- Connects a high-pressure hose to the rear end of a drone's spray lance.
- Datum: end face of the lance's carbon tube; z toward the hose.
- Carbon tube: 14 mm outside. Inside it runs a steel water tube, 6.3 mm in bore, that ends at z = 12, with a 3/8-24 UNF male thread over its last 12 mm. The two tubes are to be fixed to each other here.
- Hose: M22 x 1.5 nut, and a 14 mm spigot with an O-ring that needs a 13 mm deep bore.
- Water: 15 L/min at 100 bar, tested at 200 bar.
- If the hose comes off its hook, 95 N hangs from this end.
- The hose nut is turned by hand; if it sticks, a spanner must be able to hold this part.
- 100 a year.

A hose left hanging bends this joint. If the steel tube's thread took 95 N × 36 mm alone, its root would see about 96 MPa at a notch. So the union also reaches 16 mm back over the carbon tube and is glued to it. The carbon then takes the bending, and both tubes are fixed together.

Brass C360 resists water and cuts clean threads. Starting from 24 mm hexagon bar, the spanner flats are already there; 9 mm of hexagon is left between the turned ends.

The hose end has 12 mm of M22 x 1.5 thread and a 14 mm bore, 13 mm deep, with a lead-in chamfer for the O-ring. The thinnest wall there is 2.8 mm, in the neck behind the thread. That is thick for its radius, so at 200 bar its bore sees 20 × (9.8² + 7²) / (9.8² − 7²) = 62 MPa, about half the yield strength of even annealed C360. A 7 mm passage joins the hose bore to the steel tube, slightly wider than the tube's own bore. The steel tube's thread is parallel and doesn't seal by itself, so it is screwed in with anaerobic sealing resin, which must cure before any water is let in; otherwise water would get past it into the carbon tube.

CAD program (build123d, mm):

```python
"""Inlet union."""

from build123d import *

BOND = 0.2
LANCE_D = 14
LINER_D = 25.4 * 3 / 8
LINER_THREAD = 12
LINER_CORE = 8.5
FITTING_D = 18
FITTING_BORE = 7
INLET_SOCKET = 16  # glued over the carbon tube, so that the liner's thread isn't bent
INLET_D = 22
INLET_THREAD = 12
INLET_L = 36
INLET_HEX = 24
INLET_BORE = 14
INLET_DEPTH = 13


def half_section(profile):
    """The section of a round piece from (diameter, z) points."""
    with BuildSketch(Plane.XZ) as section:
        Polygon(*[(d / 2, z) for d, z in profile], align=None)
    return section.sketch


LINER_SEAT = LINER_THREAD + 1.5
LINER_SOCKET = [(FITTING_BORE, LINER_SEAT + 2.5), (LINER_CORE, LINER_SEAT + 2), (LINER_CORE, LINER_SEAT), (LINER_D, LINER_SEAT), (LINER_D, 0)]  # the thread that takes the liner's end, and the rest of its tap drill's hole
INLET_NECK, INLET_HEX_Z = INLET_D - 2.4, (12, INLET_L - INLET_THREAD - 3)
INLET_OUTSIDE = [(FITTING_D - 1, -INLET_SOCKET), (FITTING_D, 0.5 - INLET_SOCKET), (FITTING_D, INLET_HEX_Z[0]), (INLET_HEX + 3, INLET_HEX_Z[0]), (INLET_HEX + 3, INLET_HEX_Z[1]), (INLET_NECK, INLET_HEX_Z[1]),
                 (INLET_NECK, INLET_L - INLET_THREAD), (INLET_D, INLET_L - INLET_THREAD), (INLET_D, INLET_L - 1), (INLET_D - 2, INLET_L)]
INLET_TUBE_SEAT = [(LANCE_D + BOND, 0), (LANCE_D + BOND, 0.4 - INLET_SOCKET), (LANCE_D + BOND + 0.8, -INLET_SOCKET)]
INLET_INSIDE = [(INLET_BORE + 1.2, INLET_L), (INLET_BORE, INLET_L - 1.5), (INLET_BORE, INLET_L - INLET_DEPTH), (FITTING_BORE, INLET_L - INLET_DEPTH)]

with BuildPart() as union:
    revolve(half_section([*INLET_OUTSIDE, *INLET_INSIDE, *LINER_SOCKET, *INLET_TUBE_SEAT]), Axis.Z)
    with BuildSketch():
        RegularPolygon(INLET_HEX / 2, 6, major_radius=False)
    extrude(amount=INLET_L, both=True, mode=Mode.INTERSECT)

result = union.part
```
